Design the cap for two diagonally opposite corners of an indoor transport robot. It hides the end of a steel plate and takes scrapes from furniture; it isn't a crash stop.

Datum: the centre of the body's corner curve, at the plate's top face, with x out to the side and y out to the end.

- The plate is 3 mm thick. It ends at x = 47 and lies between y = 2 and y = 37. Its outer corner has a 30 mm radius. It has two 4 mm screw holes, at (10, 26) and (32, 12).
- The side skirt stops at y = -10 and the end skirt at x = -4.
- The shell above has a radius of 63 mm about the same centre. Stay inside it.
- A safety scan plane passes 18 mm above the plate; keep at least 6 mm below it.

The plate can be reached from beneath. Yearly need: 800.

A hooded shape with an apron suits injection moulding, and 800 a year carry a small mould. ABS is tough enough for scrapes.

The hood stands 10 mm above the plate, 8 mm under the scan plane. Its outer corner has a 50 mm radius and reaches about 56 mm from the centre, inside the shell's 63. It starts at x = -2 and y = -8, which leaves 2 mm to each skirt.

Below the plate's top only the two outer sides continue, as an apron 13 mm deep that covers the plate's edge. The roof is 3 mm thick.

Two bosses stand on the plate and take thread-forming screws from beneath, so no head shows outside. The sides have 1.5 degrees of draft, and the mould parts at the apron's lower edge without slides. Turned by 180 degrees, the same part fits the opposite corner.

CAD program (FreeCAD, mm):

```python
"""Corner bumper: a hood on the plate, with an apron round its outside. x and y start at the corner curve's centre; z starts at the floor, and the plate's top is z = 181."""

import math
import FreeCAD as App
import Part
from FreeCAD import Vector

SKIN = 3
BUMPER_R, BUMPER_Z, BUMPER_TOP, BUMPER_SCREWS = 54, 168, 191, [(10, 26), (32, 12)]
CARRIER_Z = 181
TAPER = 1.5


def corner_sides(corners):
    """Each corner's point, the directions to its two neighbours, and its fillet radius."""
    spots = [Vector(c[0], c[1], 0) for c in corners]
    sides = []
    for k, (p, corner) in enumerate(zip(spots, corners)):
        a = (spots[k - 1] - p).normalize()
        b = (spots[(k + 1) % len(spots)] - p).normalize()
        sides.append((p, a, b, corner[2] if len(corner) > 2 else 0))
    return sides


def outline(corners, z):
    """A wire at height z through square corners (x, y) or (x, y, fillet radius)."""
    up = Vector(0, 0, z)
    sides = corner_sides(corners)
    edges = []
    for k, (p, a, b, r) in enumerate(sides):
        last, _, last_b, last_r = sides[k - 1]
        start, end = p + a * r + up, p + b * r + up
        edges.append(Part.LineSegment(last + last_b * last_r + up, start).toShape())
        if r:
            middle = p + (a + b) * (r * (1 - math.sqrt(0.5))) + up
            edges.append(Part.Arc(start, middle, end).toShape())
    return Part.Wire(edges)


def inset(corners, by):
    """Square corners moved inward, with their fillets."""
    moved = []
    for p, a, b, r in corner_sides(corners):
        q = p + (a + b) * by
        moved.append((q.x, q.y, r and r - by))
    return moved


def tapered(corners, height):
    """A solid up from the bumper's foot that narrows by TAPER degrees a side."""
    draft = height * math.tan(math.radians(TAPER))
    foot = outline(corners, BUMPER_Z)
    top = outline(inset(corners, draft), BUMPER_Z + height)
    return Part.makeLoft([foot, top], True, True)


def bumper_body(wall=0):
    plan = [(-2, -8, 5), (BUMPER_R, -8, 5), (BUMPER_R, BUMPER_R, BUMPER_R - 4), (-2, BUMPER_R, 5)]
    body = tapered(inset(plan, wall), BUMPER_TOP - BUMPER_Z - wall)
    rim = [e for e in body.Edges if e.CenterOfMass.z > BUMPER_TOP - wall - 0.01]
    return body.makeFillet(1 if wall else 3, rim)


inner = BUMPER_R - SKIN - 0.5
bumper = bumper_body().cut(bumper_body(SKIN))
bumper = bumper.cut(tapered([(-10, -10), (inner, -10), (inner, inner, inner - 4), (-10, inner)], CARRIER_Z - BUMPER_Z))

spots = [Vector(x, y, CARRIER_Z) for x, y in BUMPER_SCREWS]
bosses = [Part.makeCone(3.5, 3.7, BUMPER_TOP - SKIN - CARRIER_Z, p) for p in spots]
holes = [Part.makeCone(1.4, 1.25, 7.5, p) for p in spots]
bumper = bumper.multiFuse(bosses).removeSplitter().cut(holes)

result = bumper.removeSplitter()
Part.show(result)
```
